Job: let a clockwork arbor be wound by key one way, and hold it against its mainspring the other way. The same toothed wheel serves at two places in a bird automaton.

Interfaces, from the arbor's axis:
- The arbor has a 2.5 mm square.
- A springy click lies beside the wheel. Its nose reaches in to 3.54 mm, has an end face that lies along a radius, and can be lifted 0.5 mm.
- The body of the click runs straight, 3.89 mm from the axis.

Demands:
- Hold 360 N mm without slipping.
- Lose no more than 25° when the key is released.
- At the tighter place there are 2.7 mm between two plates. Screw heads 1.1 mm high stand on the click, which is level with the wheel.

Yearly need: 24.

The click can lift 0.5 mm, so the teeth are 0.5 mm deep, from 3.5 to 4.0 mm radius. With eighteen of them the wheel runs back at most 20° when the key is released. The arbor also has 2.8° of play in the 2.56 mm square, so it can lose 20 + 2.8 = 22.8°. Sixteen teeth would lose 22.5 + 2.8 = 25.3°, which is 0.3° too much.

Each tooth has a radial steep face, which meets the click squarely and does not cam it out. The back rises gently, so that winding lifts the nose gradually.

At 360 N mm the tooth force is 360 / 3.77 = 95 N. With a thickness of 1.2 mm it presses on 0.46 x 1.2 = 0.55 mm², or about 170 MPa. Brass would soon bruise under a steel nose, so I use spring steel. The 1.2 mm also fits the height: with a screw head it makes 2.3 of the 2.7 mm.

The wheel is flat, so a laser cuts teeth and square together from sheet. The square is 2.56 mm, an easy fit on the arbor. Turned over, the same wheel holds the other way.

The part in OpenSCAD (millimetres):

```openscad
// Ratchet.

$fn = 96;

SQUARE = 2.5;
RATCHET = 4;
RATCHET_TEETH = 18;
RATCHET_DEPTH = 0.5;
RATCHET_THICK = 1.2;

function polar(radius, angle) = radius * [cos(angle), sin(angle)];

thick = RATCHET_THICK;

step = 360 / RATCHET_TEETH;

module ratchet() {
    linear_extrude(height = thick)
        difference() {
            polygon([
                for (k = [0 : RATCHET_TEETH - 1], r = [RATCHET, RATCHET - RATCHET_DEPTH])
                    polar(r, k * step)
            ]);
            square(SQUARE + 0.06, center = true);
        }
}

ratchet();
```
